Two castings on top of a hosed-down motor meet in a seam, 81 mm behind the mounting face, with their decks level 38.5 mm above the shaft axis. A foam gasket lies across the seam and must be squeezed to 1 mm, which takes about 0.1 MPa. The cover above presses only on the gasket's edges. Between them it leaves a channel 14.8 mm wide at the foot, narrowing by 0.4 mm a side toward a ceiling 45.3 mm above the axis. The missing piece has to press the gasket there, from 76.8 mm to 86.8 mm behind the mounting face. Motor wires of up to 1.2 mm run lengthwise through the channel on both sides and must still fit. The rear deck offers two 2.2 mm holes, 3 mm deep, at x ±4.5, 84.6 mm back. Make 10,000 a year.

The cover's ceiling has to reach the foam without filling the wire channel. A plate with one rib along its middle does that, moulded in glass-filled PBT.

The plate is 14.2 mm wide, 10 mm long and 1.2 mm thick, with its edges rounded for the wires. The rib is 1.2 mm thick and rises 5.8 mm from the squeezed gasket to the ceiling, so closing the cover sets the squeeze. More than 6 mm stays free on either side at the plate.

Foam pushes up each 6.5 mm overhang with 0.1 × 6.5 × 10 = 6.5 N. At the rib that bends the plate to about 9 MPa, which this plastic carries.

Two 2 mm pegs, 3 mm long, pass through the gasket and 2 mm into the deck. They hold the piece in place while the cover goes on. Both stand in the rear casting, so the seam itself is not pierced.

The part in FreeCAD (millimetres):

```python
"""Seam bridge. Lies on the top gasket; the top cover bears on its rib."""

import math
import FreeCAD as App
import Part
from FreeCAD import Vector

DRAFT = 1.5
GASKET_GAP = 1
DECK = 38.5
BOX_WALL = 2
OUTLET_TO = 76.8
LID_BASE = DECK + GASKET_GAP
LID_TOP = 47.3
POST_FROM = 87.3
BRIDGE_W, BRIDGE_TO, BRIDGE_T = 14.2, POST_FROM - 0.5, 1.2  # the top cover presses the gasket over the seam of box and rear housing through it
PEG_X = 4.5
PEG_Y = 84.6
PEG_D = 2
PEG_L = 3


def panel(width, start, end, radius, z):
    """A rounded rectangle, centred across X, from start to end along Y."""
    x = width / 2 - radius
    low, high = start + radius, end - radius
    centres = [(x, high), (-x, high), (-x, low), (x, low)]
    arcs = [
        Part.makeCircle(radius, Vector(cx, cy, z), Vector(0, 0, 1), 90 * i, 90 * (i + 1))
        for i, (cx, cy) in enumerate(centres)
    ]
    edges = []
    for i, arc in enumerate(arcs):
        following = arcs[(i + 1) % 4]
        edges.append(arc)
        edges.append(Part.makeLine(arc.valueAt(arc.LastParameter), following.valueAt(following.FirstParameter)))
    return Part.Wire(edges)


def round_end(solid, z, rounding):
    """The solid with the edges that lie at height z rounded."""
    return solid.makeFillet(rounding, [e for e in solid.Edges if abs(e.CenterOfMass.z - z) < 1e-4])


def drafted(width, start, end, radius, z, height, angle):
    """A panel extruded up along Z; its walls lean in by the draft angle as they rise."""
    inset = height * math.tan(math.radians(angle))
    base = panel(width, start, end, radius, z)
    top = panel(width - 2 * inset, start + inset, end - inset, radius - inset, z + height)
    return Part.makeLoft([base, top], True, True)


PEGS = [(side * PEG_X, PEG_Y) for side in (-1, 1)]

plate = drafted(BRIDGE_W, OUTLET_TO, BRIDGE_TO, 1, LID_BASE, BRIDGE_T, DRAFT)
plate = round_end(plate, LID_BASE + BRIDGE_T, 0.5)

rib = drafted(BRIDGE_T, OUTLET_TO + 1, BRIDGE_TO - 1, 0.5, LID_BASE, LID_TOP - BOX_WALL - LID_BASE, 1)

pegs = []
for x, y in PEGS:
    tip = PEG_D / 2 - PEG_L * math.tan(math.radians(1))
    peg = Part.makeCone(PEG_D / 2, tip, PEG_L, Vector(x, y, LID_BASE), Vector(0, 0, -1))
    pegs.append(round_end(peg, LID_BASE - PEG_L, 0.4))

result = plate.multiFuse([rib] + pegs).removeSplitter()
Part.show(result)
```
